Litter leaves a sweeper's roller head at about 10 m/s and must reach a mouth in the bulkhead behind. Design the fixed duct between them; 100 a year.

Measure forward from the bulkhead's front face and down from the deck's underside. Both are mild steel. The mouth is 410 mm wide, from 3 to 87 mm down. Two separate guide plates, welded under the deck inside the duct, turn the litter from its sides into the mouth.

The head is an open-topped box that rises and falls 95 mm round the duct, and drifts up to 7 mm back at half travel. Its side walls are 510 mm apart inside and its front wall is 205 mm forward. Their top edges run from 10 to 105 mm down. Its rear wall, 20 to 22 mm forward, has a 498 mm wide tongue that slides up inside the duct; beside the tongue are shoulders that rise to 118 mm down.

A glued rubber lip bridges 20 mm from the duct to the head's front wall. It needs a flat seat 498 mm wide, 60 to 74 mm down. Wet grit is constant.

Three walls are enough, because the bulkhead closes the fourth side. One 2 mm S235 sheet, laser cut and bent twice into a U, welds to deck and bulkhead and is coated with them.

The lip's 20 mm gap puts the front wall 185 mm forward. Outside, the U is 506 mm wide, 2 mm clear of each head wall. Inside it is 502 mm, 2 mm clear of each edge of the tongue.

The depth is a compromise between the two ends of travel. With the head down, its edges lie 105 mm below the deck, so the duct must reach lower to stay overlapped. With the head up, the shoulders come to 118 mm. At 114 mm the duct overlaps by 9 mm and clears by 4.

An inside bend radius of 2 mm leaves the front face flat over exactly the lip's 498 mm.

CAD program (CadQuery, mm):

```python
"""Chute. Hangs from the deck into the open top of the head, and leads to the mouth in the bulkhead.
x runs to the rear and z up: the bulkhead's front face lies at x = 1182, the deck's underside at z = 440."""

import cadquery as cq

BEND_R = {1.5: 2, 2: 2, 3: 4, 4: 5, 6: 8}  # inside bend radius by thickness
TUBE = 40
FRAME_Z = 420
FRAME_TOP = FRAME_Z + TUBE / 2
OUTRIGGER_X = (230, 460, 860, 1162, 1560)
THIN = 2
BULKHEAD_X = OUTRIGGER_X[3] + TUBE / 2
HOOD_Y = 255
COLLAR_X = 977
THROAT_X = 1160
SEAL_GAP = BULKHEAD_X - THROAT_X - THIN
CHUTE_X, CHUTE_Y, CHUTE_LOW = COLLAR_X + SEAL_GAP, HOOD_Y - 2, 326


def block(inset, radius):
    """The chute's envelope, set in from its front and sides, with its front corners rounded."""
    return (
        cq.Workplane("XY", origin=(CHUTE_X + inset, 0, CHUTE_LOW))
        .box(
            BULKHEAD_X - CHUTE_X - inset,
            2 * (CHUTE_Y - inset),
            FRAME_TOP - CHUTE_LOW,
            centered=(False, True, False),
        )
        .edges("|Z and <X")
        .fillet(radius)
    )


chute = block(0, BEND_R[THIN] + THIN).cut(block(THIN, BEND_R[THIN]))

result = chute
```
